The rear half of a robot's egg-shaped head; technicians take it off to reach the wiring. Datum: the turning axis at the top of the spindle; y rearward, z up.

- It meets the front half at y 0, along an oval 268 wide, from z −19 to 201. A strip inside the front half reaches 14 behind the seam and guides this one.
- Bracket: an upright face at y 125, with M4 nuts at x ±12, z 90.
- The spindle, 32 across, comes up through the bottom. Fixed screw heads round it, 53 across in all, end just below the head.
- At each side a rubber grommet, 10 across, sits on the seam at z 78 and holds an ear disc.
- Painted, seen from all round; 100 a year.

A smooth, hollow half egg that is widest at its open edge comes straight off a forming tool, so it is vacuum-formed from 6 mm ABS sheet, trimmed by router and painted. The half egg has about 2.3 times the area of its opening, so the sheet thins to about 2.6 mm on average, near the 3 mm drawn; 3 mm sheet would end at about 1.3 mm. The thickness varies over the shell, so the tool is male: it sets the inside, which has to fit the strip and the bracket. At this volume an injection tool would hardly be used.

The outside ends in a flat at y 128, blended with a 15 mm radius. The wall there lies flat on the bracket, so two M4 screws clamp it without bending it. The inner strip holds the rest of the edge, and no screws are needed at the seam.

The edge stops 0.3 mm short of the parting plane, so paint and trimming errors do not hold the halves apart. A half-round cut of 68 mm in the bottom lets the shell slide on from behind, past the spindle. Each side has half of a 10 mm hole. The front half supplies the other half, and the two close round the ear's grommet.

CAD program (build123d, mm):

```python
"""Head back. Here z counts from the floor; the brief's datum, the top of the spindle, is at z 1200."""

import math
from functools import cache
from build123d import *

CLEAR = {3: 3.4, 4: 4.5, 5: 5.5, 6: 6.6, 8: 9}  # clearance holes for screws
SEAM = 0.3  # each half shell stops this short of its parting
FAR = 800  # length of a cut that goes through everything
WALL = 3
HEAD = [(134, 54, 1248, 1312, 2.9), (128, 75, 1231, 1330, 2.8), (114, 93, 1214, 1353, 2.6), (88, 112, 1197, 1377, 2.45), (48, 128, 1185, 1395, 2.3), (0, 134, 1181, 1401, 2.3)]  # ahead of the ears, half width, chin, crown, fullness
HEAD_FLAT, HEAD_CORNER, HEAD_BORE = 128, 15, 68
EAR_Z = 1278
EAR_HOLE = 10
SPINDLE_TOP = 1200
HEAD_SCREWS = 24
HEAD_SCREW_Z = 1290


def grid(width, depth, at=(0, 0)):
    """The corners of a hole pattern; a size of 0 gives a pair."""
    return [(at[0] + x, at[1] + y) for x in sorted({width / 2, -width / 2}, reverse=True) for y in sorted({depth / 2, -depth / 2})]


def ring(radius, angles, at=(0, 0)):
    return [(at[0] + radius * math.cos(math.radians(a)), at[1] + radius * math.sin(math.radians(a))) for a in angles]


STANDING = (Align.CENTER, Align.CENTER, Align.MIN)


def bore(points, diameter, plane=Plane.XY):
    """Holes right through the part that is being built, square to the plane."""
    add([Solid.make_cylinder(diameter / 2, 4 * FAR, Plane(plane.from_local_coords((*p, -2 * FAR)), x_dir=plane.x_dir, z_dir=plane.z_dir)) for p in points], mode=Mode.SUBTRACT)


def oval(along, half, low, high, mid, fullness, plane):
    """A closed section, widest at mid; a fullness of 2 is an ellipse."""
    points = []
    for c, s in ring(1, range(0, 360, 15)):
        k = (abs(c) ** fullness + abs(s) ** fullness) ** (-1 / fullness)
        points.append(plane.from_local_coords((half * c * k, mid + (high - mid if s > 0 else mid - low) * s * k, along)))
    return points


def lofted(sections):
    return Solid.make_loft([Wire([Edge.make_spline(points, periodic=True, parameters=list(range(len(points) + 1)))]) for points in sections])


def parallel(form, inset, axis):
    """A loft at an even distance inside another; its ends stay flat."""
    skin = form.faces().sort_by(SortBy.AREA)[-1]
    sections = [[skin.position_at(u / 24, v / 36) - skin.normal_at(u / 24, v / 36) * inset for u in range(24)] for v in range(37)]
    for end in (0, -1):
        level = sum(p.dot(axis) for p in sections[end]) / 24
        sections[end] = [p + axis * (level - p.dot(axis)) for p in sections[end]]
    return lofted(sections)


@cache
def head(inset=0.0):
    """The egg of the head, before its face and back are flattened; both halves come off one tool."""
    if inset:
        return parallel(head(), inset, Vector(0, 1, 0))
    rows = HEAD + [(-ahead, *sizes) for ahead, *sizes in HEAD[-2::-1]]  # the back repeats the face
    return lofted([oval(ahead, half, chin, crown, (chin + crown) / 2, fullness, Plane.XZ) for ahead, half, chin, crown, fullness in rows])


def slab(y, z, width=FAR):
    """The room between two values of y and two of z."""
    return Solid.make_box(width, y[1] - y[0], z[1] - z[0], Plane((-width / 2, y[0], z[0])))


@cache
def head_room(inset=0.0):
    """The head with its flat face and back."""
    with BuildPart() as form:
        add(head(inset))
        add(slab((inset - HEAD_FLAT, HEAD_FLAT - inset), (0, 2 * EAR_Z)), mode=Mode.INTERSECT)
        fillet(form.faces().filter_by(Plane.XZ).edges(), HEAD_CORNER - inset)
    return form.part


def head_half(s):
    """s is -1 for the face and 1 for the back of the head."""
    with BuildPart() as half:
        add(head_room())
        add(slab(sorted((s * SEAM, s * FAR)), (0, 2 * EAR_Z)), mode=Mode.INTERSECT)
        add(head_room(WALL), mode=Mode.SUBTRACT)
        Cylinder(HEAD_BORE / 2, SPINDLE_TOP + 10, align=STANDING, mode=Mode.SUBTRACT)
        bore([(0, EAR_Z)], EAR_HOLE, Plane.YZ)
    return half.part


with BuildPart() as shell:
    add(head_half(1))
    bore(grid(HEAD_SCREWS, 0, (0, HEAD_SCREW_Z)), CLEAR[4], Plane.XZ)

result = shell.part
```
